Two rods carry the rope guide inside a hoist, so we need 1,200 a year. The datum is a machined face in the housing. The end plate's inner face lies 125 mm from it, and the plate is 6.35 mm thick. Housing and plate both have 8.02 mm holes for the rod; the housing's is 32 mm deep.

An acetal guide with 10.2 mm bores slides 42 mm along the rod without grease. On one of the two rods a bronze follower with a 10.03 mm bore also turns. Forces are a few newtons.

The plate goes on last, over both rods and over two dowels that stand 6 mm proud, and the fitter can't see inside. There is 10 mm free behind the plate. The rod must never hold the plate off its seat.

Acetal and bronze run dry on this rod, so it must not rust. Stainless 303 also turns freely, which suits 1,200 slender pieces.

The running part is 9.97 mm across, close enough in the follower's bore to serve as its axle. It is 124.7 mm long between shoulders, 0.3 mm less than the gap, so the end plate always reaches its own seat.

Each end steps down to 7.97 mm. The foot goes 14 mm into the housing, enough to stand by itself while the drum and guide are slid in. The other end is 13 mm long, and its last 5 mm taper to about 5 mm. It stands 12.7 mm out of the housing against the dowels' 6, so the plate finds the rods first and is then led to the dowels. Behind its taper 8 mm stay cylindrical, enough to fill the plate's hole.

The model, in CadQuery:

```python
"""Guide rod."""

import cadquery as cq

BODY_LEFT = -92
HUB_X = 33
ROD_D = 10
ROD_SPIGOT = 8
ROD_IN = 14
ROD_TIP = 13
ROD_FLOAT = 0.3

ROD_L, ROD_FIT, SPIGOT_FIT = HUB_X - BODY_LEFT - ROD_FLOAT, ROD_D - 0.03, ROD_SPIGOT - 0.03

rod = (
    cq.Workplane("XY")
    .circle(ROD_FIT / 2)
    .extrude(-ROD_L)
    .faces(">Z").edges().chamfer(0.3)
    .faces("<Z").edges().chamfer(0.6)
)

foot = (
    cq.Workplane("XY")
    .circle(SPIGOT_FIT / 2)
    .extrude(ROD_IN)
    .faces(">Z").edges().chamfer(0.6)
)

head = (
    cq.Workplane("XZ")
    .polyline([
        (0, -ROD_L),
        (SPIGOT_FIT / 2, -ROD_L),
        (SPIGOT_FIT / 2, -ROD_L - ROD_TIP + 5),
        ((SPIGOT_FIT - 3) / 2, -ROD_L - ROD_TIP),
        (0, -ROD_L - ROD_TIP),
    ])
    .close()
    .revolve(360, (0, 0), (0, 1))
)

result = rod.union(foot).union(head)
```
